Cables rise through the middle of a robot's hollow gear reducer. A fixed pipe has to keep them off the turning parts and the grease off the cables.

Heights are from the underside of the robot's base.
- The base has a 68 mm bore from 74 to 100 mm, with a 0.8 mm chamfer at its upper end and a flat face at 100.
- Above it a reducer shaft with a 74 mm bore turns round the pipe.
- A rubber lip seal for a 70 mm shaft, fixed in the turntable, runs on the pipe at 245 mm, at up to 90°/s.
- A plastic liner of 59.4 mm outside diameter hangs inside; its 68 mm collar rests on the pipe's upper end at 256 mm.
- Load: seal friction and the pull of the cables only.
- Grease outside, dry inside. Need: 1,000 a year.

The liner and the seal leave a wall of about 5 mm, so I start from C45 tube with a 60 mm bore and turn only the outside and the ends.

The upper part is 70 mm in diameter and ground, because the seal's lip would wear on a turned surface. At 90°/s the lip slides at 0.055 m/s, so I don't harden it. The reducer shaft clears it by 2 mm all round.

The lower 24 mm are turned to 67.9 mm. That leaves a shoulder 1 mm wide, which sits on the base's face and fixes the height. But the bore's 0.8 mm chamfer lets only the outer 0.2 mm of it bear, and a chamfer cut slightly too large would let the pipe sink. So I'm asking the base's designer to bring that chamfer down to 0.5 mm; then 0.5 mm of the shoulder bears. With so little load, retaining compound in the 0.09 mm gap holds the pipe and seals it, and no flange or screw takes room under the reducer. The upper edge has a chamfer to lead the seal on. A plain 1 mm would be too small: it narrows the end only to 68 mm, and the lip of a 70 mm seal needs 66 mm or less, or it may fold or tear as it goes on. So the chamfer is 2 mm deep and 5.5 mm long (20°), with its edges rounded to 0.5 mm. It ends at 250.5 mm, well above the lip's track, and leaves a flat 1.6 mm wide for the liner's collar to rest on.

CAD program (build123d, mm):

```python
"""Cable pipe."""

import math
from collections import namedtuple
from build123d import *

X = Vector(1, 0, 0)
Y = Vector(0, 1, 0)
CLEARANCE = {2.5: 2.9, 3: 3.4, 4: 4.5, 5: 5.5, 6: 6.6, 8: 9, 10: 11, 12: 13.5, 16: 17.5, 20: 22}  # ISO 273
Bearing = namedtuple("Bearing", "bore outer width")
PIPE_SEAL = Bearing(70, 90, 10)
WIDE_FIT = 0.045
POINT = 118  # drill point


def facing(origin, out, across=None):
    """The plane at origin that looks along out."""
    return Plane(origin, x_dir=across if across is not None else Y if abs(out.X) > 0.9 else X, z_dir=out)


Reducer = namedtuple("Reducer", "pilot flange case carrier_d carrier input_d input_bore input")  # case: start, flange from, flange to, end
SLEW = Reducer(246, 298, (112, 116, 195, 199), 220, (100, 194), 110, 74, (106, 200))
PIPE_SEAT, PIPE_TOP = 68, 256
LEAD_IN, LEAD_IN_L, LEAD_IN_EDGE = 2, 5.5, 0.5  # for the seal's lip: depth, length, and radius of its edges
CABLE_PIPE = [(30, 76, 1), (PIPE_SEAT / 2 - WIDE_FIT, 76, 0.8), (PIPE_SEAT / 2 - WIDE_FIT, SLEW.carrier[0]), (PIPE_SEAL.bore / 2, SLEW.carrier[0]), (PIPE_SEAL.bore / 2, PIPE_TOP - LEAD_IN_L), (PIPE_SEAL.bore / 2 - LEAD_IN, PIPE_TOP), (30, PIPE_TOP, 1)]


def chamfered(profile):
    """The corners of a half section, with its chamfers."""
    points = []
    for before, here, after in zip(profile[-1:] + profile[:-1], profile, profile[1:] + profile[:1]):
        if len(here) > 2 and here[2]:
            points += [tuple(h + (o - h) * here[2] / math.dist(here[:2], other[:2]) for h, o in zip(here[:2], other)) for other in (before, after)]
        else:
            points.append(tuple(here[:2]))
    return points


def polygon(points):
    return Face(Wire.make_polygon([(*p, 0) for p in points]))


def turn(profile, plane=Plane.XY, mode=Mode.ADD):
    """Revolves a half section about the plane's normal."""
    revolve(plane.location * (Plane.XZ * polygon(chamfered(profile))), Axis(plane.origin, plane.z_dir), mode=mode)


def point_length(d):
    return d / 2 / math.tan(math.radians(POINT / 2))


def drill(*tables):
    """Cuts the holes of these tables; threads are plain, at their major diameter."""
    holes = []
    for h in tables:
        wide = (h.tap or h.d) / 2
        entry = h.bore / 2 or wide
        mouth = ([(h.sink / 2, 0), (entry, entry - h.sink / 2)] if h.sink else [(entry, 0)]) + [(entry, -h.bore_depth), (wide, -h.bore_depth)] * bool(h.bore)
        if h.relief:
            mouth = [(CLEARANCE[h.tap] / 2, 0), (CLEARANCE[h.tap] / 2, -h.relief), (wide, -h.relief - point_length(CLEARANCE[h.tap] - h.tap))]
        depth = max(h.depth, h.tap_depth)
        thread = [(wide, -h.tap_depth)] + [(h.d / 2, -h.tap_depth)] * (depth > h.tap_depth) if h.tap else []
        section = [(0, 0), *mouth, *thread, (h.d / 2, -depth), (0, -depth - point_length(h.d))]
        hole = Solid.revolve(Plane.XZ * polygon(section), 360, Axis.Z)
        holes += [facing(p, h.out).location * hole for p in h.points]
    if holes:
        add(holes, mode=Mode.SUBTRACT)


def turned(profile, *holes):
    """A round piece from its half section and its holes."""
    with BuildPart() as piece:
        turn(profile)
        drill(*holes)
    return piece.part


blank = turned(CABLE_PIPE)
with BuildPart() as pipe:
    add(blank)
    levels = pipe.edges().filter_by(GeomType.CIRCLE).group_by(Axis.Z)
    fillet([levels[-3][0], levels[-1].sort_by(SortBy.RADIUS)[-1]], LEAD_IN_EDGE)  # both ends of the lead-in

result = pipe.part
```
